Design the steerable holder for a small guide wheel under a pool robot; the owner sets its angle by hand, up to 20° either way, and it must stay there. Measured from the pivot axis and the level roof of the wheel well, the pivot is a plastic bore of 14.25 mm, 9.5 mm high, with a 1 mm chamfer round its mouth at the roof and a 14 × 2 mm rubber ring on its top that a 20 mm washer presses down to about 1.7 mm. Two stop pegs, 4 mm across, hang 3.5 mm below the roof on a 20 mm radius, 33° to each side of straight inboard. The wheel is up to 44 mm across with a hub 19 mm long, on a 4 mm pin 29.5 mm below the roof. Set down nose first, it puts 228 N level and 195 N upward on the pin. Free radius at the roof is 26 mm; 60,000 a year, in chlorinated water.

The level 228 N, 29.5 mm below the roof, puts 6.7 N·m on the pivot. A hollow stem, 14 mm outside and about 9.4 mm inside at its root, then sees some 31 MPa, even if nothing else helps. Acetal carries that, slides on plastic and hardly swells. The hollow keeps the walls even for injection moulding, and a boss inside takes a 3.5 mm thread-forming screw for the washer.

A thrust collar, 24 mm across and 1 mm high, bears the upward load on the roof. The stem stands 1.7 mm above the bore, which sets the squeeze of the rubber ring and so the friction.

A lug 5 mm wide reaches 22.5 mm out. It meets the pegs at 20°, since asin(4.5 / 20) = 13° and 33° − 13° = 20°.

The arms taper from 22 mm wide at the yoke to a round eye at the pin. They stand 19.9 mm apart there, which leaves the hub 0.4 mm a side. Slides core the 4.15 mm pin hole.

CAD program (CadQuery, mm):

```python
"""Guide fork, about its pivot. The pool's floor is z = 0 and the well's roof z = 51.5; the stop lug points to -y, which is inboard."""

import math
import cadquery as cq

PILOT = {2.2: 1.7, 2.9: 2.3, 3.5: 2.8, 4.2: 3.3}  # cored holes for thread-forming screws
WALL = 3.5
BASE_TOP = 55
GUIDE_D = 44
GUIDE_W = 18
GUIDE_PIN = (4, 26)  # across, from head to groove
STOP_R = 20
FORK_LUG = 5
STEM_D = 14
STEM_WALL = 2.2
STEM_FILLET = 1
PIVOT_TOP = 61
YOKE_T, ARM_W, THRUST_D, THRUST_H = 4, 22, 24, 1  # only the thrust collar bears on the well's roof, so that a knock cannot prise at the stop lug


def lean(height, degrees=1.0):
    """How far a drafted face moves over that height."""
    return abs(height) * math.tan(math.radians(degrees))


def peg(z, d, h, draft=0.6):
    """A boss or a core pin: d across at its start, narrowing over h along z (downward, if h is negative)."""
    return cq.Solid.makeCone(d / 2, d / 2 - lean(h, draft), abs(h), cq.Vector(0, 0, z), cq.Vector(0, 0, math.copysign(1, h)))


def slab(w, l, z0, z1, draft=1.0):
    """A block, w x l at z0, that narrows toward z1."""
    less = lean(z1 - z0, draft)
    return (
        cq.Workplane("XY", origin=(0, 0, z0))
        .rect(w, l)
        .workplane(offset=z1 - z0)
        .rect(w - 2 * less, l - 2 * less)
        .loft(ruled=True)
    )


GUIDE_Z = GUIDE_D / 2
ROOF_Z = BASE_TOP - WALL
STEM_TOP = PIVOT_TOP + 1.7  # squeezes the 2 mm friction ring by 15%
YOKE_Z = ROOF_Z - THRUST_H - YOKE_T / 2

inner, outer, cored = GUIDE_W / 2 + 0.7, GUIDE_W / 2 + 4, YOKE_Z + 1

arms = (
    cq.Workplane("YZ")
    .polyline([(-ARM_W / 2, YOKE_Z), (-5.4, GUIDE_Z - 1), (5.4, GUIDE_Z - 1), (ARM_W / 2, YOKE_Z)])
    .close()
    .extrude(outer + 1, both=True)
    .moveTo(0, GUIDE_Z)
    .circle(5.7)
    .extrude(outer + 1, both=True)
    .intersect(slab(2 * outer, 30, YOKE_Z, 10, draft=0.5))
    .cut(slab(2 * inner, 30, YOKE_Z, 10, draft=-0.5))
)

yoke = (
    cq.Workplane("XY", origin=(0, 0, YOKE_Z))
    .box(2 * outer + 0.6, 28, YOKE_T)
    .edges("|Z")
    .fillet(4)
)
lug = (
    cq.Workplane("XY", origin=(0, -(STOP_R + 2.5) / 2, YOKE_Z))
    .box(FORK_LUG, STOP_R + 2.5, YOKE_T)
)
thrust = cq.Workplane("XY", origin=(0, 0, ROOF_Z - THRUST_H)).circle(THRUST_D / 2).extrude(THRUST_H)
pin_hole = (
    cq.Workplane("YZ", origin=(0, 0, GUIDE_Z))
    .circle((GUIDE_PIN[0] + 0.15) / 2)
    .extrude(outer + 1, both=True)
)

# A hollow stem with a rounded root, and the screw's boss inside it
fork = (
    arms.union(yoke)
    .union(lug)
    .union(thrust)
    .union(peg(ROOF_Z, STEM_D, STEM_TOP - ROOF_Z, 0.55))
    .edges("%CIRCLE")
    .filter(lambda e: abs(e.radius() - STEM_D / 2) < 0.01)
    .fillet(STEM_FILLET)
    .cut(peg(STEM_TOP, STEM_D - 2 * STEM_WALL, cored - STEM_TOP, 0.55))
    .union(peg(cored, 6.5, STEM_TOP - cored, 0.55))
    .cut(peg(STEM_TOP, PILOT[3.5] + 0.1, cored - STEM_TOP, 0.5))
    .cut(pin_hole)
)

result = fork
```
